Twenty-four keystone jacks snap into this part from behind and earth themselves on it, inside a painted steel channel in a dry cabinet. From the middle of its front (x right, y rearward, z up), jacks sit in sixes at 17.4 pitch about x ±53.5 and ±160.5, each needing an opening 14.7–14.9 by 19.3–20 with its lower edge at z −8.2, in sheet 1.4–1.6 thick; the channel's flanges, inner faces at z ±20.25, outer at ±21.9, have seven seats each, 5.14 long and 1.64 wide once painted, at 67 pitch about x 0, reached by going in 1.5 low and 7.2 left through 7.04 mm wide gaps in the lower flange, lifting and sliding right; M3 screws at x ±214.5, z 15.5 and −14.5 clamp its ends between 6 mm posts and earthed feet. It takes 50 N at any jack, and 30,000 a year are needed.

Paint would cut the earth path, so this is a flat stamping in 1.5 mm S235, nickel plated. All openings are pierced in one hit, which keeps them in line with each other.

The openings are 14.9 × 19.4 mm. Their edges are broken by only 0.2 mm, so that the jacks keep a shoulder to hold on to.

Simply supported at its ends alone, the plate would see about 750 MPa from 50 N in the middle. Fourteen tabs, 4.5 mm wide, therefore carry it along both flanges; their tips stop at z ±21.5, inside the flanges' outer faces.

The body runs from z −18.5 to 20.0. Dropped by 1.5 mm, it still clears the lower flange by 0.2 mm, and the upper tabs pass under the upper one. Beside each lower tab a 2 mm shoulder reaches z −20.2. Together they are 6.5 mm wide and pass the 7.04 mm gap; after the slide the shoulder stands on the flange and sets the sill height.

The part in CadQuery (millimetres):

```python
"""Retaining plate."""

import cadquery as cq

T = 1.5  # sheet of this plate and of the channel
CORNER_R = 3
SLOT_R = 0.5
LATCH_COIN = 0.2  # small, because the jacks catch on these edges
HEIGHT = 43.65
GROUPS, GROUP_PITCH = 4, 107
PORTS, PORT_PITCH = 6, 17.4
PORT_W = 14.9
LATCH_H = 19.4  # keystone latch opening
SILL_Z = -8.2  # the sill: lower edge of each opening
LATCH_Z = SILL_Z + LATCH_H / 2
FLANGE_L = 441
TABS, TAB_PITCH, TAB_W = 7, 67, 4.5
SHOULDER_W, SHOULDER_Z = 2, T + 0.1 - HEIGHT / 2  # beside each lower tab: it stands on the coated flange and sets the sills' height
LIFT = 1.5  # the plate comes in so much lower, for its upper tabs to pass the flange
PLATE_TOP = HEIGHT / 2 - T - 0.3
PLATE_BOTTOM, TAB_Z = LIFT - PLATE_TOP, PLATE_TOP + LIFT
SCREW_X, SCREW_Z, SCREW_PITCH = 214.5, 0.5, 30
CLEARANCE_D = 3.6
ARM_X = FLANGE_L / 2


def row(count, pitch, middle=0):
    return [middle + (i - (count - 1) / 2) * pitch for i in range(count)]


GROUP_XS = row(GROUPS, GROUP_PITCH)
PORT_XS = [x for group in GROUP_XS for x in row(PORTS, PORT_PITCH, group)]
TAB_XS = row(TABS, TAB_PITCH)
SCREW_ZS = row(2, SCREW_PITCH, SCREW_Z)
SCREWS = [(x, z) for x in (-SCREW_X, SCREW_X) for z in SCREW_ZS]

# The jacks latch into it and are earthed by it; origin in the middle of its front
plate = (
    cq.Workplane("XZ")
    .moveTo(0, (PLATE_TOP + PLATE_BOTTOM) / 2)
    .rect(2 * ARM_X, PLATE_TOP - PLATE_BOTTOM)
    .extrude(-T)
    .edges("|Y")
    .fillet(CORNER_R)
)

# tabs and shoulders; their small corner radii are left out
tabs = cq.Workplane("XZ").pushPoints([(x, 0) for x in TAB_XS]).rect(TAB_W, 2 * TAB_Z).extrude(-T)
shoulders = (
    cq.Workplane("XZ")
    .pushPoints([(x + TAB_W / 2, SHOULDER_Z) for x in TAB_XS])
    .rect(SHOULDER_W, PLATE_BOTTOM - SHOULDER_Z, centered=False)
    .extrude(-T)
)

# keystone latch openings
latches = (
    cq.Workplane("XZ")
    .pushPoints([(x, LATCH_Z) for x in PORT_XS])
    .rect(PORT_W, LATCH_H)
    .extrude(-T)
    .edges("|Y")
    .fillet(SLOT_R)
)
screws = cq.Workplane("XZ").pushPoints(SCREWS).circle(CLEARANCE_D / 2).extrude(-T)

plate = plate.union(tabs).union(shoulders).cut(latches).cut(screws)

# Edges between the cut faces of a stamping and the two sides of its sheet
result = plate.faces("<Y or >Y").edges().chamfer(LATCH_COIN)
```
